This shaft takes power from the main chain of a paper crumpler, turns the first feed roller at 333 rpm and passes drive on to a second shaft. With zero at the inner face of the left side plate, ball bearings of 12.7 mm bore sit in plates at -10 to 0 and 536 to 546 mm. The roller's hub has its set screw at 313 mm. A small chain wheel fills -33 to -21 mm and a large one 596 to 616 mm, its chain at 615 mm. Both have 12.7 mm bores and keyways for 3.175 mm keys, 10 mm long. In a jam the large wheel brings 3.5 N m and a chain pull of 77 N. Clamp collars stop end movement. Build quantity: one a year.

Bearings and wheels all have 12.7 mm bores, so ground C45 shafting of that size serves as bought, with no turned seats.

The worst section is at the right bearing, where the chain overhangs by 77 mm: 77 N × 77 mm = 5.9 N m, or 29 MPa in bending. The 3.5 N m adds 9 MPa of shear.

The chain wheels carry the torque, so each gets a keyseat 10 mm long and 1.6 mm deep, centred at -26 and 602 mm. The roller only moves paper. For it, a flat 6 mm long and 0.8 mm deep under its set screw is enough, and fixes its place too.

The shaft is 674 mm long, from -37 to 637 mm, which leaves room for a collar outside the large wheel. A left end at -114 mm would run on 81 mm past the small wheel, bare and turning, and could wind in a sleeve or hair. Nothing sits out there, so the shaft stops 4 mm past that wheel. Both ends are chamfered 0.8 mm.

The model, in CadQuery:

```python
"""Feed shaft, along Z from its left end, which lies at -37 mm in the brief. Places across the machine count from its middle, at 273 mm in the brief."""

import cadquery as cq

SHAFT, KEY = 12.7, 3.175
FLAT, FLAT_L = 0.8, 6  # a flat under a set screw takes its torque and fixes its place on the shaft
LEAD_IN = 0.4
ROLLER_L = 55
HUB_L = 10
HUB_SET = ROLLER_L + HUB_L / 2
FEED_ROLLER_X = -20
PULLEY_W = 22
PULLEY_X = 296
TOOTH_W = 2.8
SPROCKET_L = 12.7
ENTRY_CHAIN_X = PULLEY_X + PULLEY_W + SPROCKET_L - TOOTH_W / 2
FEED_CHAIN_X, TRANSFER_CHAIN_X = ENTRY_CHAIN_X + SPROCKET_L, -305
SHORT_KEY = (KEY, KEY, 10)
KEYS = (TRANSFER_CHAIN_X + 6, FEED_CHAIN_X - 13)  # middles of the keyseats
FLATS = [FEED_ROLLER_X + HUB_SET]  # middles of the flats


def keyseat(d, z, key):
    """The cutter of a keyseat on the +X side of a shaft, from its floor outwards."""
    width, height, length = key
    return (
        cq.Workplane("YZ", origin=((d - height) / 2, 0, z))
        .slot2D(length, width, 90)
        .extrude(height)
    )


d, left, right = SHAFT, -310, 364

part = (
    cq.Workplane("XY")
    .circle(d / 2)
    .extrude(right - left)
    .faces("<Z or >Z")
    .edges()
    .chamfer(2 * LEAD_IN)
)
for x in KEYS:
    part = part.cut(keyseat(d, x - left, SHORT_KEY))
for x in FLATS:
    part = part.cut(cq.Workplane("XY").box(2 * FLAT, d, FLAT_L).translate((d / 2, 0, x - left)))

result = part
```
